- Holds two chassis plates of an indoor delivery robot parallel, and passes load from the lower plate to the upper.
- Lower plate: 3 mm steel. Upper plate: 4 mm aluminium. Their facing sides are 132 mm apart.
- Each plate has a 6.6 mm hole on the spacer's axis, for an M6 x 16 screw from outside.
- At two places the lower plate is only a round lug of 18 mm, and a swivelling caster passes close to it. Stay within that circle.
- Worst load: 730 N along the axis, when a rear caster hits a sill.
- Dry indoor air, with some floor-cleaning damp.
- 16,000 a year.

The spacer has to set a height and take a screw at each end; strength is easily had. I use 12 mm round bar in free-cutting steel, faced to 132 mm and tapped M6 at both ends, which is quick work at 16,000 a year. Zinc plating deals with the damp.

The threads are 16 mm deep, so a 16 mm screw can't bottom after passing a plate. Around the 6 mm thread the bar keeps 85 mm2, and 730 N gives 9 MPa. With a 0.5 mm chamfer, each end face bears on the plate between 6.6 and 11 mm, about 61 mm2. That is 12 MPa, which the aluminium plate stands well. At 12 mm the bar leaves 3 mm of the lug all round.

The model, in CadQuery:

```python
"""Deck spacer."""

import cadquery as cq

PLATE_Z = 35
PLATE_T = 3
DECK_Z = 170
PLATE_TOP = PLATE_Z + PLATE_T
COLUMN_L = DECK_Z - PLATE_TOP
SPACER_D = 12
END_TAP = 16  # depth of the thread in each end

thread = 6

result = (
    cq.Workplane("XY")
    .circle(SPACER_D / 2)
    .extrude(COLUMN_L)
    .faces("<Z or >Z")
    .chamfer(0.5)
    .cut(cq.Workplane("XY").circle(thread / 2).extrude(END_TAP))
    .cut(
        cq.Workplane("XY", origin=(0, 0, COLUMN_L))
        .circle(thread / 2)
        .extrude(-END_TAP)
    )
)
```
